Design the driven gear of a seawater gear pump that works at 4,500 m and 2 °C. It meshes with a stainless steel pinion of module 0.5 with 20 teeth, pressure angle 20°, on a centre distance of 10 mm. The pinion's teeth are thinned by 0.03 mm and turn at 3,000 rpm.

The gear runs free on a fixed steel pin, 4 mm m6. Its chamber in the acetal pump body is 11.2 mm in diameter and 10 mm deep, closed by a flat acetal cover. The pair must move 0.3 mL a turn against 2 bar.

Seawater is the only lubricant, and fine silt passes the strainer. From deck to depth, acetal shrinks 0.54% more than steel. Ten a year.

With only seawater to lubricate it, steel on steel would gall. So the gear is acetal, against the steel pinion and pin. It is turned, reamed and hobbed; at ten a year no mould pays.

Centre distance and module fix 20 teeth and an 11 mm tip circle, which leaves 0.1 mm to the chamber wall. At 9.92 mm of width the pair moves about 2π x 0.5² x 20 x 9.92 = 312 mm³ a turn. The remaining 0.08 mm is end play. Body and gear are both acetal, so it stays the same at depth.

The bore is 4.1 mm. Shrinking takes about 0.02 mm of its play, so the gear still turns freely on the pin.

At 2 bar the water pushes it sideways with about 11 x 10 x 0.2 = 22 N, or 0.55 MPa on the pin. The teeth are thinned by 0.03 mm like the pinion's, which gives 0.06 mm of backlash.

The part in build123d (millimetres):

```python
"""Pump gear."""

import math
from build123d import *

LEAD_IN = 0.5
PUMP_BODY_L = 30
PUMP_JOURNAL = 4
MODULE, GEAR_TEETH, GEAR_W, BACKLASH = 0.5, 20, 10, 0.06
GEAR_GAP, GEAR_D = MODULE * GEAR_TEETH, MODULE * (GEAR_TEETH + 2)
JOURNAL_PLAY = 0.1
GEAR_END_PLAY = 0.08
GEAR_BORE = PUMP_JOURNAL + JOURNAL_PLAY
GEAR_Z = PUMP_BODY_L - GEAR_W


def half_section(outside, inside=None, lead_in=LEAD_IN):
    """Half the section of a turned piece, with a lead-in on each outer corner.
    Each list runs z, diameter, z, diameter, ... z upward; a pair of diameters is a cone."""
    def rim(row):
        ends = lambda d: d if isinstance(d, tuple) else (d, d)
        return [(d / 2, z) for k in range(1, len(row), 2) for d, z in zip(ends(row[k]), (row[k - 1], row[k + 1]))]
    points = rim(outside) + rim(inside or [outside[0], 0, outside[-1]])[::-1]
    points = [Vector(p) for k, p in enumerate(points) if p != points[k - 1]]
    broken = []
    for a, b, c in zip(points[-1:] + points, points, points[1:] + points[:1]):
        u, v = b - a, c - b
        if lead_in and b.X > 0 and u.normalized().cross(v.normalized()).Z > 0.999 and min(u.length, v.length) > 2.5 * lead_in:
            broken += [b - u.normalized() * lead_in, b + v.normalized() * lead_in]
        else:
            broken.append(b)
    return Face(Wire.make_polygon([(p.X, 0, p.Y) for p in broken]))


def gear_outline():
    """Involute teeth of 20 degrees, the first on +X."""
    pitch, tip, root = GEAR_GAP / 2, GEAR_D / 2, GEAR_GAP / 2 - 1.25 * MODULE
    base = pitch * math.cos(math.radians(20))
    involute = lambda r: math.tan(math.acos(min(base / r, 1))) - math.acos(min(base / r, 1))
    half = lambda r: (math.pi * MODULE - BACKLASH) / (4 * pitch) + involute(pitch) - involute(r)
    at = lambda r, a: (r * math.cos(a), r * math.sin(a))
    radii, edges = (root, base, pitch, (pitch + tip) / 2, tip), []
    for k in range(GEAR_TEETH):
        a, step = 2 * math.pi * k / GEAR_TEETH, 2 * math.pi / GEAR_TEETH
        rise, fall = [at(r, a - half(r)) for r in radii], [at(r, a + half(r)) for r in radii[::-1]]
        edges += [Edge.make_spline(rise), Edge.make_three_point_arc(rise[-1], at(tip, a), fall[0]), Edge.make_spline(fall),
                  Edge.make_three_point_arc(fall[-1], at(root, a + step / 2), at(root, a + step - half(root)))]
    return Face(Wire(edges))


GEAR_FROM, GEAR_TO = GEAR_Z + GEAR_END_PLAY / 2, PUMP_BODY_L - GEAR_END_PLAY / 2


def gear_blank():
    with BuildPart() as blank:
        revolve(half_section([GEAR_FROM, GEAR_D, GEAR_TO], [GEAR_FROM, GEAR_BORE, GEAR_TO], 0), Axis.Z)
    return blank.part


blank = gear_blank()
with BuildPart() as gear:
    add(blank)
    extrude(gear_outline(), PUMP_BODY_L, mode=Mode.INTERSECT)

result = gear.part
```
